Housing for the gear train in a toy robot's foot. Left and right feet are mirror images, and one housing should serve both: 200,000 a year.

Datum: the wheel axle at the lid's face; the train runs in a straight line from it. In mm:
- Axle: 3 across, turns at 153 rpm, 0.1 N m when stalled. Its gear is 15.1 across, from 0.6 to 3.8 deep. The wheel starts at 19.
- Shafts: fixed, 2 across, at 10, 20.25 and 30.5, ending 15.7 deep. Gears 15.6 across, their tops at 6.4, 9.5 and 12.6.
- Motor: at 40.5, can 20 across with flats 15 apart, front face at 16.5, front boss 6 across. Its pinion runs from 9.9 to 13.1. A post in the foot, 0.1 behind the motor's rear end, keeps it from sliding out.
- Lid: 2.2 mm tapping screw at 47.5.
- Foot: a 2.6 mm screw at −13, through housing and lid.

The sole lies 10.2 below the axle, and the train's line climbs at 9° to the sole from the axle to the motor. The gears are greased once, for life.

To serve both feet, the case is symmetric about the line of its shafts. It is injection moulded in acetal, since the steel axle runs directly in it and a bushing would add a piece.

The sole allows little height, so the case is 19 mm across with 1.2 mm walls. The highest gear still has about 0.35 mm of air at each side.

Each shaft stands in a boss whose bore narrows to 1.98 mm. It wedges there and stays upright while the gears go on. The bosses end 0.2 mm above their gears and so hold them down. A small rib does the same for the axle gear. The axle's bore is 6.7 mm long and has 0.2 to 0.3 mm of play, and its boss ends 0.8 mm before the wheel.

The motor sits in a cradle 11 mm deep that follows the can and its flats, so the flats take the torque. All of it opens toward the lid or the motor, so a plain two-plate mould will do.

The part in CadQuery (millimetres):

```python
"""Gear case."""

from math import acos, radians, tan
import cadquery as cq

RIB = 1.4
DRAFT = 1
CORE_DRAFT = 0.6
SMALL = dict(pilot=1.76, post=4.2)
SCREW = dict(clear=2.9)
PILOT_DEEP = 8
PIN_D, SHAFT_D, RUN = 3, 2, 0.16  # RUN: least play of a moulded bore on a steel pin
THIN_COVE = 0.6
PIN_DRAFT = 0.2
MODULE = 0.5
MOTOR_TEETH, WHEEL_TEETH, PINION_TEETH, AXLE_TEETH = 10, 30, 11, 29
SHAFTS = [MODULE / 2 * (AXLE_TEETH + PINION_TEETH + k * (WHEEL_TEETH + PINION_TEETH)) for k in range(3)]
MOTOR_AT = SHAFTS[-1] + MODULE / 2 * (WHEEL_TEETH + MOTOR_TEETH)
PINION_W, GEAR_W, GEAR_STEP, GEAR_FLOOR = 3.6, 2.2, 3.1, 0.6
CASE_R = 9.5
CASE_WALL = 1.2
CASE_ROOM = 15.3
CRADLE_L = 11
CASE_SCREW_AT, CASE_LUG = 47.5, -13
MOTOR_D = 20
MOTOR_FLATS = 15
AXLE_GEAR_W = 3.2
SHAFT_TOP = CASE_ROOM + 0.4


def grown(points, by):
    """The counter-clockwise polygon with each side moved outward."""
    out = []
    for p, q, r in zip([points[-1], *points], points, [*points[1:], points[0]]):
        a, b = ((cq.Vector(*t) - cq.Vector(*s)).normalized() for s, t in ((p, q), (q, r)))
        out.append((q[0] + by * (a.y + b.y) / (1 + a.dot(b)), q[1] - by * (a.x + b.x) / (1 + a.dot(b))))
    return out


def outline(points, z, radius=0):
    """A closed polygon at height z, its corners rounded as far as its sides allow."""
    corners = [cq.Vector(x, y, z) for x, y in points]
    if not radius:
        return cq.Wire.makePolygon(corners, close=True)
    arcs = []
    for p, q, r in zip([corners[-1], *corners], corners, [*corners[1:], corners[0]]):
        a, b = (p - q).normalized(), (r - q).normalized()
        run = min(radius / tan(acos(a.dot(b)) / 2), 0.42 * (p - q).Length, 0.42 * (r - q).Length)
        arcs.append((q + a * run, a * -1, q + b * run))
    edges = []
    for arc, after in zip(arcs, [*arcs[1:], arcs[0]]):
        edges += [cq.Edge.makeTangentArc(*arc), cq.Edge.makeLine(arc[2], after[0])]
    return cq.Wire.assembleEdges(edges)


def prism(points, z0, z1, draft, radius=0):
    """The outline at z0, carried to z1; a positive draft narrows it on the way."""
    end = grown(points, -abs(z1 - z0) * tan(radians(draft)))
    return cq.Workplane(obj=cq.Solid.makeLoft([outline(points, z0, radius), outline(end, z1, radius)], True))


def block(x0, x1, y0, y1, z0, z1, draft):
    return prism([(x0, y0), (x1, y0), (x1, y1), (x0, y1)], z0, z1, draft)


def peg(at, d, z0, z1, draft=0):
    """A round peg of diameter d at z0; a positive draft narrows it toward z1."""
    if not draft:
        return cq.Workplane("XY", origin=(*at, z0)).circle(d / 2).extrude(z1 - z0)
    end = d - 2 * (z1 - z0) * tan(radians(draft))
    return cq.Workplane(obj=cq.Solid.makeCone(d / 2, end / 2, z1 - z0, cq.Vector(*at, z0), cq.Vector(0, 0, 1)))


def bore(at, d, mouth, end, lead, before=1):
    """A pin's bore, of diameter d at its end, with a lead-in at its mouth."""
    wide = d / 2 + (end - mouth) * tan(radians(PIN_DRAFT))
    return (
        cq.Workplane("XZ")
        .polyline([(0, mouth - before), (wide + lead, mouth - before), (wide + lead, mouth), (wide, mouth + lead), (d / 2, end), (0, end)])
        .close()
        .revolve(360, (0, 0), (0, 1))
        .translate((*at, 0))
    )


def gear_level(k):
    return GEAR_FLOOR + k * GEAR_STEP


def case_outline():
    end = MOTOR_AT + MOTOR_D / 2 + 0.5 + CASE_WALL
    return [(-CASE_R, -4.4), (-4.4, -CASE_R), (end - 4, -CASE_R), (end, -5.5), (end, 5.5), (end - 4, CASE_R), (-4.4, CASE_R), (-CASE_R, 4.4)]


def motor_can(grow, z0, z1, draft, rim=0):
    """rim: the radius round its face at z0."""
    can = peg((0, 0), MOTOR_D + 2 * grow, z0, z1, draft).intersect(
        block(-20, 20, -MOTOR_FLATS / 2 - grow, MOTOR_FLATS / 2 + grow, z0, z1, draft)
    )
    return can.faces("<Z").edges().fillet(rim) if rim else can


def make_gear_case():
    """Symmetric about the line of its shafts, so that it serves both feet. The shafts wedge in their seats, and stand while the gears go on."""
    top = CASE_ROOM + CASE_WALL
    lug_l = -CASE_R + 1 - CASE_LUG
    lug = cq.Workplane("XY", origin=(CASE_LUG + lug_l / 2, 0, 0)).slot2D(lug_l + 7, 7).extrude(CASE_WALL)
    # the room inside, rounded where its roof meets its walls
    room = prism(grown(case_outline(), -CASE_WALL), 0, CASE_ROOM, CORE_DRAFT, 4).faces(">Z").edges().fillet(THIN_COVE)
    case = (
        prism(case_outline(), 0, top, CORE_DRAFT, 5)
        .union(lug)
        .cut(room)
        .union(motor_can(RIB, top, top + CRADLE_L, DRAFT).translate((MOTOR_AT, 0, 0)))
        .cut(motor_can(0.02, top, top + CRADLE_L, -0.7, THIN_COVE).translate((MOTOR_AT, 0, 0)))
    )

    # seats of the shafts and of the pin
    seats = [gear_level(k) + PINION_W + GEAR_W + 0.2 for k in range(len(SHAFTS))]
    for x, z in zip(SHAFTS, seats):
        case = case.union(peg((x, 0), SHAFT_D + 2.2, z, CASE_ROOM, -CORE_DRAFT))
    case = (
        case.union(peg((0, 0), PIN_D + 2.4, top - 5, CASE_ROOM, -CORE_DRAFT))
        .union(peg((0, 0), PIN_D + 2.4, top, top + 1.7))
        .edges()
        .filter(lambda e: e.IsClosed() and abs(e.Center().z - CASE_ROOM) < 0.01)
        .fillet(THIN_COVE)
    )

    case = (
        case.union(block(-CASE_R + 0.6, -3.6, -RIB / 2, RIB / 2, GEAR_FLOOR + AXLE_GEAR_W + 0.2, CASE_ROOM, -CORE_DRAFT))  # keeps the axle gear in its plane
        .union(peg((CASE_SCREW_AT, 0), SMALL["post"], 0, CASE_ROOM, -CORE_DRAFT))
        .union(block(CASE_SCREW_AT, case_outline()[3][0] - 0.8, -1.6, 1.6, 0, CASE_ROOM, -CORE_DRAFT))
    )
    for x, z in zip(SHAFTS, seats):
        case = case.cut(bore((x, 0), SHAFT_D - 0.02, z, SHAFT_TOP, 0.3))
    return (
        case.cut(peg((0, 0), PIN_D + 2 * RUN, top - 5, top + 2, CORE_DRAFT))
        .cut(peg((MOTOR_AT, 0), 6.5, CASE_ROOM - 1, top + 1))
        .cut(peg((CASE_SCREW_AT, 0), SMALL["pilot"], 0, PILOT_DEEP, CORE_DRAFT))
        .cut(peg((CASE_LUG, 0), SCREW["clear"], 0, CASE_WALL))
    )


result = make_gear_case()
```
